A rotor stack of steel sheets and magnets, 1.2 kg, sits on a stainless shaft. One of these pieces at each end keeps it clamped between them. The shaft's seat is 26 mm in diameter, and the stack's end sheets are solid from the seat out to 58 mm.

At the front, the gap between stack and bearing is 9 mm and the piece fills it. The bearing's inner ring is 28.6 mm outside. The shield round it stands still, 0.3 mm below the bearing's face, and the piece must not rub on it. At the rear the gap is 11 mm, of which about 2 mm must stay free for scatter in the stack's length. The same piece should serve both ends.

It must stay tight up to 120 °C without a thread or a clip, and must not lead the magnets' flux into the bearings. Two a motor, 20,000 a year.

A plain ring pressed on the shaft needs no thread and no groove. Aluminium 6061-T6 doesn't carry the magnets' flux, and it turns quickly from tube.

The length is 9 mm, which fills the front gap and leaves 2 mm free at the rear. The outside is 30 mm, for a 2 mm wall and a seat on the end sheet. Inside its chamfer the face is 29.4 mm across, so it reaches 0.4 mm past the edge of the bearing's inner ring. The shield there lies 0.3 mm deeper; the bearing's axial play takes about 0.1 mm of that, and the ring still runs clear.

The bore is 25.95 mm, 0.05 mm under the shaft. That strains the ring by 0.19%, or about 133 MPa, well inside what 6061-T6 bears. The pressure is about 133 x 2 / 14 = 19 MPa, and with a friction of 0.1 the ring holds over 1 kN.

Aluminium outgrows the stainless shaft by some 0.016 mm at 120 °C, so about two thirds of the grip remains. Chamfers of 0.3 mm start the ring on the shaft.

CAD program (build123d, mm):

```python
"""Spacer."""

from build123d import *

SPACER_D, SPACER_FIT, SPACER_L, SPACER_CHAMFER = 30, 0.05, 9, 0.3  # pressed on: the two clamp the stack
SEAT_D = 26
SPACER_BORE = SEAT_D - SPACER_FIT
UP = (Align.CENTER, Align.CENTER, Align.MIN)

with BuildPart() as spacer:
    Cylinder(SPACER_D / 2, SPACER_L, align=UP)
    Hole(SPACER_BORE / 2)
    chamfer(spacer.edges().filter_by(GeomType.CIRCLE), SPACER_CHAMFER)

result = spacer.part
```
